This is the turning half of a hollow-shaft gimbal motor, 1,500 a year: it carries a 2.3 kg camera centred 80 mm before its load face, and 0.7 N m. Counted back from that face, plates bolt on with four M3 on a 25 mm circle or four on 30 mm, turned 45 degrees; two 15 mm bearings, 5 mm wide, with shields from 18.3 mm diameter, start at 7.5 and 15.5 mm; a shim and a 1 mm circlip (groove 14.3 x 1.1) end at 22 mm, a ring magnet of 15 ±0.02 mm bore at 24.5 mm, the motor at 26 mm, and a 12.4 mm slip ring runs through. A steel ring, 65.3 mm inside and 68 mm outside, starts at 7 mm and its 22 magnets, 6.5 mm wide, at 8.5 mm, while the fixed core, 62 mm in diameter, starts at 8.5 mm and its windings reach forward to 5.7 mm between radii 19 and 30 mm.

Camera and bearings must share one axis, so cap and shaft are one piece of 6061-T6, turned from bar with all fits in one chucking, then milled, tapped and anodised with the fits masked.

The journal is 15.001 to 15.015 mm, tight in both inner rings; a 17.5 mm shoulder stops the front one clear of its shield. The 12.5 mm bore leaves a 1.25 mm wall there and 0.9 mm at the circlip groove. The end is 14.96 mm, so the brittle magnet slips on.

The hub is 7 mm thick: blind holes 6.2 mm deep keep a 0.8 mm floor. Round it the cap is hollowed for the windings, under a cone about 1.5 mm thick.

The spigot is 65.36 mm, 0.06 mm tight in the steel ring. Its edge has 22 notches, 6.7 mm wide and 1 mm deep, which space the magnets and take their torque.

CAD program (FreeCAD, mm):

```python
"""Rotor cap. Conical cap and hollow shaft in one.

Heights count forward along the axis, z, from the motor's rear face; the load face is at z = 26."""

import math
import FreeCAD as App
import Part
from FreeCAD import Vector

BODY_D = 68
HEIGHT = 26  # from face to face
BORE_D = 12.5  # takes a capsule slip ring of 12 to 12.4
LAND_D = 36.5
CONE_RISE = 4.5
CAP_H = 7
EDGE_R = 0.6
SEAM_BREAK = 0.1
BREAK = 0.2
LEAD_IN = 0.3
BODY_R = BODY_D / 2
SEAM_Z = HEIGHT - CAP_H
M3, M3_PITCH, M3_SINK_D = 3, 0.5, 3.2
INNER_PCD, OUTER_PCD = 25, 30
PATTERN_HOLES = 4
PATTERN_TURN = 45
M3_TAPPED = 5.4
M3_DEPTH = 6.2
BOND = 0.05  # glue line
STATOR_D = 62
POLES = 22
AIR_GAP = 0.4
MAGNET_W = 6.5
MAGNET_T = 1.2
SPIGOT_H, SPIGOT_BORE_D, SPIGOT_PRESS = 1.5, 63, 0.06
COMB_H, COMB_PLAY = 1, 0.2  # teeth that space the magnets and take their torque
MAGNET_R = STATOR_D / 2 + AIR_GAP
RING_BORE_D = 2 * (MAGNET_R + MAGNET_T + BOND)
SPIGOT_D = RING_BORE_D + SPIGOT_PRESS
STACK_TOP = SEAM_Z - SPIGOT_H
COMB_Z = STACK_TOP - COMB_H
SHAFT_D = 15
BEARING_W = 5
ABUTMENT_D, ABUTMENT_H = 17.5, 0.5
SPACER_H = 3
BEARING_PRESS = 0.01
JOURNAL_D = SHAFT_D + BEARING_PRESS  # k5 to m5
CLIP_T, CLIP_GROOVE_D, CLIP_GROOVE_W = 1, 14.3, 1.1
SHIM_T = 0.5
HUB_T, CAP_HUB_D = 7, 36  # leaves a floor under the load's M3 holes
ROOF_H, ROOF_D, SKIRT_H = 4.2, 45, 1.6  # hollow under the cone
CORNER_R = 1.5  # in the milled hollow
SHAFT_END_Z, SHAFT_END_D = 0.5, 14.96  # centres the sensor magnet
HUB_Z = HEIGHT - HUB_T
FRONT_BEARING_Z = HUB_Z - ABUTMENT_H - BEARING_W
SPACER_Z = FRONT_BEARING_Z - SPACER_H
REAR_BEARING_Z = SPACER_Z - BEARING_W
SHIM_Z = REAR_BEARING_Z - SHIM_T
CLIP_Z = SHIM_Z - CLIP_T
CLIP_GROOVE_TOP = CLIP_Z + CLIP_GROOVE_W
TUBE_TOP = FRONT_BEARING_Z + BEARING_W


def polar(radius, angle):
    return radius * math.cos(math.radians(angle)), radius * math.sin(math.radians(angle))


def profile(points, fillets, chamfers):
    """The face inside the (radius, height) points, with the given corners rounded or chamfered."""
    path = []
    for k, point in enumerate(points):
        before, corner, after = [Vector(r, 0, z) for r, z in (points[k - 1], point, points[(k + 1) % len(points)])]
        back = (before - corner).normalize()
        ahead = (after - corner).normalize()
        if point in fillets:
            radius = fillets[point]
            half = back.getAngle(ahead) / 2
            setback = radius / math.tan(half)
            middle = corner + (back + ahead).normalize() * (radius / math.sin(half) - radius)
            path.append([corner + back * setback, middle, corner + ahead * setback])
        elif point in chamfers:
            path.append([corner + back * chamfers[point], corner + ahead * chamfers[point]])
        else:
            path.append([corner])

    edges = []
    for here, following in zip(path, path[1:] + path[:1]):
        if len(here) == 3:
            edges.append(Part.Arc(*here).toShape())
        elif len(here) == 2:
            edges.append(Part.LineSegment(*here).toShape())
        edges.append(Part.LineSegment(here[-1], following[0]).toShape())
    return Part.Face(Part.Wire(edges))


def pattern(pcd, first=0):
    return [polar(pcd / 2, first + k * 360 / PATTERN_HOLES) for k in range(PATTERN_HOLES)]


ROTOR_HOLES = pattern(INNER_PCD) + pattern(OUTER_PCD, PATTERN_TURN)

edge = (BODY_R, HEIGHT - CONE_RISE)
section = profile(
    [
        (BORE_D / 2, SHAFT_END_Z), (SHAFT_END_D / 2, SHAFT_END_Z),
        (SHAFT_END_D / 2, CLIP_Z), (CLIP_GROOVE_D / 2, CLIP_Z), (CLIP_GROOVE_D / 2, CLIP_GROOVE_TOP),
        (SHAFT_END_D / 2, CLIP_GROOVE_TOP), (JOURNAL_D / 2, REAR_BEARING_Z),
        (JOURNAL_D / 2, TUBE_TOP), (ABUTMENT_D / 2, TUBE_TOP), (ABUTMENT_D / 2, HUB_Z),
        (CAP_HUB_D / 2, HUB_Z), (CAP_HUB_D / 2, HUB_Z + ROOF_H), (ROOF_D / 2, HUB_Z + ROOF_H),
        (SPIGOT_BORE_D / 2, SEAM_Z + SKIRT_H), (SPIGOT_BORE_D / 2, COMB_Z),
        (SPIGOT_D / 2, COMB_Z), (SPIGOT_D / 2, SEAM_Z), (BODY_R, SEAM_Z),
        edge, (LAND_D / 2, HEIGHT), (BORE_D / 2, HEIGHT),
    ],
    fillets={
        edge: EDGE_R,
        (CAP_HUB_D / 2, HUB_Z + ROOF_H): CORNER_R,
        (SPIGOT_BORE_D / 2, SEAM_Z + SKIRT_H): CORNER_R,
    },
    chamfers={
        (SHAFT_END_D / 2, SHAFT_END_Z): LEAD_IN,
        (SPIGOT_D / 2, COMB_Z): LEAD_IN,
        (BORE_D / 2, SHAFT_END_Z): BREAK,
        (BODY_R, SEAM_Z): SEAM_BREAK,
        (BORE_D / 2, HEIGHT): SEAM_BREAK,
    },
)
cap = section.revolve(Vector(0, 0, 0), Vector(0, 0, 1), 360)

# a notch for each magnet
notch_w = MAGNET_W + COMB_PLAY
notch = Part.makeBox(4 * MAGNET_T, notch_w, COMB_H, Vector(MAGNET_R - 2 * MAGNET_T, -notch_w / 2, COMB_Z))
cap = cap.cut([notch.rotated(Vector(0, 0, 0), Vector(0, 0, 1), k * 360 / POLES) for k in range(POLES)])

down = Vector(0, 0, -1)
holes = []
for x, y in ROTOR_HOLES:
    top = Vector(x, y, HEIGHT)
    holes.append(Part.makeCylinder(M3 / 2, M3_TAPPED, top, down))
    holes.append(Part.makeCone(M3_SINK_D / 2, 0, M3_SINK_D / 2, top, down))
    holes.append(Part.makeCylinder((M3 - M3_PITCH) / 2, M3_DEPTH, top, down))
cap = cap.cut(holes)

result = cap
Part.show(result)
```
